A yoke swings the head of a table tennis ball launcher 25° to each side while balls rise through its middle; this is its right half, meeting the left one on the middle plane. Origin: the yaw axis at the top of a fixed 48 mm sleeve, whose flange lies 19.5 mm below. A hinged elbow, 23.5 mm to each side, turns on 8 mm trunnions 36 mm ahead and 18 mm up, and its back sweeps a 59.5 mm radius. A 6 mm rail for the balls is held behind it by dovetails, level with the hinge and 50° above. The drive's hub has a 13 x 7 mm slot from 84.2 to 96.6 mm up. Fixed stops stand 18.5 mm to each side, from 26 mm behind the axis, and 1 to 17 mm down. The left half has 4.8 mm spigots with screw pilots 30 mm ahead, 10 mm down, and 21.4 mm behind, 51 mm up. The drive gives 0.47 N m; elbow and head weigh 0.45 kg, centred 120 mm ahead. A wall stands 38 mm behind the axis, and a fixed ceiling round the hub lies 84 mm up. 20,000 a year.

Splitting the yoke on its middle plane lets it close round elbow and rail, and lets a plain two-part mould form it in ABS. Its core reaches the side plate wherever no wall stands.

The side plate is 2.5 mm thick and stands 0.5 mm off the elbow, with an 8.3 mm hole for the trunnion. A curved hood follows the elbow's back at 60 mm and ties the plate to a socket round the sleeve, with 0.2 mm of play on each side. Above the hood a web leads up to a blade, half the thickness of the hub's slot, so both halves together fill it.

Weight asks 0.45 x 9.81 x 0.12 = 0.53 N m. Sleeve and hub are nearly 100 mm apart, so each takes only about 5 N, and plain plastic bearings are enough.

Half of a 7 mm tail stands out behind the socket and meets the stop on its side 2° past the working range. Two thin ears take the left half's spigots, which line the halves up before the screws go in.

CAD program (build123d, mm):

```python
"""Yoke right. The yaw axis is z, the top of the sleeve lies at z = 414, and ahead is -y."""

import math
from build123d import *

PASSAGE = 43                    # clear width of channel, sleeve and elbow
WALL, THIN = 2.5, 2             # walls of the yoke, and of the elbow
DRAFT = 0.6
PILOT = 2.3
CLEAR = 3.2
BOSS = 6.4
SHELF_Z = 392
SPINE_Y = 38
COLUMN_TOP = 498
SLEEVE, SLEEVE_TOP = 48, 414
BEND_R, PIVOT_Z = 36, 432                           # the pitch axis is the centre of the bend
PITCH = -6
PITCH_RANGE = (-20, 30)
ELBOW_HALF = PASSAGE / 2 + THIN
ELBOW_R = BEND_R + ELBOW_HALF
YOKE_IN = ELBOW_HALF + 0.5
YOKE_OUT = YOKE_IN + WALL
YOKE_R = ELBOW_R + 0.5
YOKE_END = 63
GUIDE_WIDE = 6
GUIDE_LUGS = (0, 50)
TRUNNION = 8
CLAMP_R = 34
CLAMP_WAY = 220
KEY_LONG, KEY_THICK, KEY_TOP = 13, 7, 510           # the yoke's blade, in the drive's hub
TAIL, TAIL_R, STOP_Z = 7, 33, (397, 413)            # the yoke's tail meets a fixed stop, two degrees past the range
PIVOT = (-BEND_R, PIVOT_Z)
YOKE_SCREWS = [((-30, 404), (-25, 404)), ((21.4, 465), (17.2, 462.6))]  # (y, z) of each ear's screw and root


def side(x):
    """Sketch plane (y, z) at x, facing right."""
    return Plane.YZ.offset(x)


def level(z):
    return Plane.XY.offset(z)


def tan(angle):
    return math.tan(math.radians(angle))


def polar(r, angle, centre=(0, 0)):
    return centre[0] + r * math.cos(math.radians(angle)), centre[1] + r * math.sin(math.radians(angle))


def rect(x0, x1, y0, y1, r=0):
    with BuildSketch() as s:
        with Locations(((x0 + x1) / 2, (y0 + y1) / 2)):
            RectangleRounded(abs(x1 - x0), abs(y1 - y0), r) if r else Rectangle(abs(x1 - x0), abs(y1 - y0))
    return s.sketch


def discs(d, *centres):
    with BuildSketch() as s:
        with Locations(*(centres or [(0, 0)])):
            Circle(d / 2)
    return s.sketch


def poly(*points):
    with BuildSketch() as s:
        with BuildLine():
            Polyline(*points, close=True)
        make_face()
    return s.sketch


def bar(a, b, wide):
    """A round-ended bar between two centres."""
    with BuildSketch() as s:
        with Locations(((a[0] + b[0]) / 2, (a[1] + b[1]) / 2)):
            SlotCenterToCenter(math.dist(a, b), wide, rotation=math.degrees(math.atan2(b[1] - a[1], b[0] - a[0])))
    return s.sketch


def fan(r0, r1, a0, a1, centre=(0, 0)):
    """Part of a ring, between two radii and two angles."""
    outer, inner = ([polar(r, a, centre) for a in (a0, (a0 + a1) / 2, a1)] for r in (r1, r0))
    with BuildSketch() as s:
        with BuildLine():
            ThreePointArc(*outer)
            Line(outer[0], inner[0])
            Line(outer[2], inner[2])
            if r0:
                ThreePointArc(*inner)
        make_face()
    return s.sketch


def rounded(outline, r, *near):
    """The outline with its corners nearest to those points rounded."""
    with BuildSketch() as s:
        add(outline)
        fillet([s.vertices().sort_by_distance((*p, 0))[0] for p in near], r)
    return s.sketch


def grown(outline, by):
    if not by:
        return outline
    with BuildSketch() as s:
        add(outline)
        offset(amount=by, kind=Kind.INTERSECTION)
    return s.sketch


def prism(outline, plane, length, draft=0):
    """The outline drawn from the plane along its normal (or against it), narrowing by the draft (or widening)."""
    solids = []
    for face in outline.faces():
        solid = Solid.extrude(face, (0, 0, length))
        if draft:
            walls = [f for f in solid.faces() if f.bounding_box().size.Z > abs(length) / 2]
            solid = solid.draft(walls, Plane.XY, draft if length > 0 else -draft)
        solids.append(plane.location * solid)
    return Part(solids)


def pad(outline, plane, length, draft=0):
    add(prism(outline, plane, length, draft))


def pocket(outline, plane, length, draft=0):
    add(prism(outline, plane, length, draft), mode=Mode.SUBTRACT)


def spun(section, axis=Axis.Z, plane=Plane.XZ, angle=360):
    """A section (r, along) revolved."""
    return Solid.revolve(plane.location * section.face(), angle, axis)


def sunk(d, centres, plane, length, lead=0.4, draft=DRAFT):
    """Cored holes from the plane inward, each with a lead-in."""
    way = math.copysign(1, length)
    hole = spun(poly((0, 0), (d / 2 + lead, 0), (d / 2, way * lead), (d / 2 - (abs(length) - lead) * tan(draft), length), (0, length)))
    add([plane.location * Pos(*c) * hole for c in centres], mode=Mode.SUBTRACT)


def joining_ears(ears, male):
    """Screw ears on a half that parts at x = 0: a boss with a pilot and a spigot, or the thin ear that the spigot enters."""
    screws = [screw for screw, _ in ears]
    for screw, root in ears:
        pad(bar(screw, root, BOSS + 0.6) & (discs(2 * math.dist(screw, root), screw) if male else rect(-999, 999, -999, 999)), side(0), 8 if male else WALL + 0.5, DRAFT)
    if male:
        pad(discs(4.8, *screws), side(0), -0.8)
        sunk(PILOT, screws, side(-0.8), 9, 0.3)
    else:
        pocket(discs(5, *screws), side(0), 1)
        pocket(discs(CLEAR, *screws), side(0), 4)


def yoke_hood(by=0):
    """Side view of the yoke's room: it stands on the socket and arches forward over the bend."""
    floor = SLEEVE_TOP + 0.5 + WALL - by
    return fan(0, YOKE_R + by, 0, YOKE_END + 20, PIVOT) + rect(-BEND_R - 20, YOKE_R + by - BEND_R, floor, PIVOT_Z)


def blade(play=0):
    return prism(grown(rect(-KEY_THICK / 2, KEY_THICK / 2, -KEY_LONG / 2, KEY_LONG / 2), play), level(COLUMN_TOP - 1), 15, DRAFT)


def guide_lugs(play=0):
    """The ball guide's dovetails, in side view."""
    root, end = YOKE_R - 1, YOKE_R + WALL + 4 * play
    lug = poly((root, -1.2 - play), (end, -2.4 - 2.3 * play), (end, 2.4 + 2.3 * play), (root, 1.2 + play))
    return Sketch([(Pos(*PIVOT) * Rot(0, 0, a) * lug).face() for a in GUIDE_LUGS])


def guide_seats():
    return prism(guide_lugs(0.1), side(0), GUIDE_WIDE / 4 + 0.03, DRAFT)


left = False

floor, socket = SLEEVE_TOP + 0.5, SLEEVE / 2 + 0.2
with BuildPart() as half:
    pad(grown(yoke_hood(WALL), 0.3), side(0), YOKE_OUT, DRAFT)
    pocket(grown(yoke_hood(), 0.3), side(0), YOKE_IN, DRAFT)
    mouth = polar(80, YOKE_END, PIVOT)
    pocket(poly(PIVOT, mouth, (-80, mouth[1]), (-80, 400), (-socket - 2.5, 400), (-socket - 2.5, PIVOT_Z - 10)), side(0), YOKE_OUT, DRAFT)
    pocket(poly(PIVOT, (-socket - 2.5, PIVOT_Z - 10), (-20, PIVOT_Z - 10), (-20, PIVOT_Z)), side(0), YOKE_IN)
    pad(discs(28, PIVOT) + rect(-BEND_R, -20, floor, PIVOT_Z), side(YOKE_IN), WALL)
    pad(discs(2 * socket + 4.4) & rect(0, 50, -50, 50), level(SHELF_Z + WALL), floor - SHELF_Z - WALL + 1)
    pad(poly((-7, COLUMN_TOP - 0.4), (9, COLUMN_TOP - 0.4), *[polar(YOKE_R + 1.5, a, PIVOT) for a in range(32, YOKE_END, 10)]), side(0), KEY_THICK / 2, DRAFT)
    add(blade() & prism(rounded(rect(-KEY_LONG / 2, KEY_LONG / 2, COLUMN_TOP - 1, KEY_TOP), 1.5, (-9, KEY_TOP), (9, KEY_TOP)), side(0), KEY_THICK, DRAFT))
    add(prism(bar((0, socket), (0, TAIL_R), TAIL), level(SHELF_Z), 30) & prism(rect(socket - 1, SPINE_Y, *STOP_Z), side(0), TAIL, DRAFT))
    joining_ears(YOKE_SCREWS, left)
    sunk(2 * socket, [(0, 0)], level(SHELF_Z + WALL), SLEEVE_TOP - SHELF_Z - WALL - 1, 0.5)
    add(prism(discs(2 * socket - 0.4), level(floor), -3) & prism(rect(-30, 30, SHELF_Z, floor), side(0), 30, DRAFT), mode=Mode.SUBTRACT)
    pocket(discs(PASSAGE + 0.6), level(floor - 1), WALL + 2)
    pocket(fan(YOKE_R - 8, YOKE_R + 0.3, 10, YOKE_END + 10, PIVOT), side(0), 10, DRAFT)
    add(guide_seats(), mode=Mode.SUBTRACT)
    if left:  # the quadrant: its slot's ends are the stops, and seven ticks mark the elevation
        high, low = CLAMP_WAY - (PITCH_RANGE[1] - PITCH), CLAMP_WAY - (PITCH_RANGE[0] - PITCH)
        rim = [polar(CLAMP_R + 11, a, PIVOT) for a in (high - 14, low + 14)]
        pad(rounded(fan(0, CLAMP_R + 11, high - 14, low + 14, PIVOT), 5, *rim), side(YOKE_IN), WALL)
        pad(poly(PIVOT, polar(CLAMP_R + 6, low + 14, PIVOT), (1.5 - BEND_R, floor), (1.5 - BEND_R, PIVOT_Z)), side(YOKE_IN), WALL)
        toe = polar(CLAMP_R + 1, low + 14, PIVOT)
        pad(bar(toe, polar(18, 25, PIVOT), 1.6) + bar((-BEND_R - 1, floor + 1.5), (0, floor + 1.5), 1.6), side(YOKE_OUT - 0.5), 5, DRAFT)  # stiffening ribs
        ends = [polar(CLAMP_R, a, PIVOT) for a in (high + 0.3, low - 0.3)]
        pocket(fan(CLAMP_R - 2.7, CLAMP_R + 2.7, high + 0.3, low - 0.3, PIVOT) + discs(5.4, *ends), side(YOKE_IN), WALL)
        for k in range(7):
            pocket(Pos(*PIVOT) * Rot(0, 0, high + k * (low - high) / 6) * rect(CLAMP_R + 6, CLAMP_R + 10, -0.4, 0.4), side(YOKE_OUT), -0.4)
    sunk(TRUNNION + 0.3, [PIVOT], side(YOKE_IN), WALL, 0.3)
    if left:
        mirror(about=Plane.YZ, mode=Mode.REPLACE)

result = half.part
```
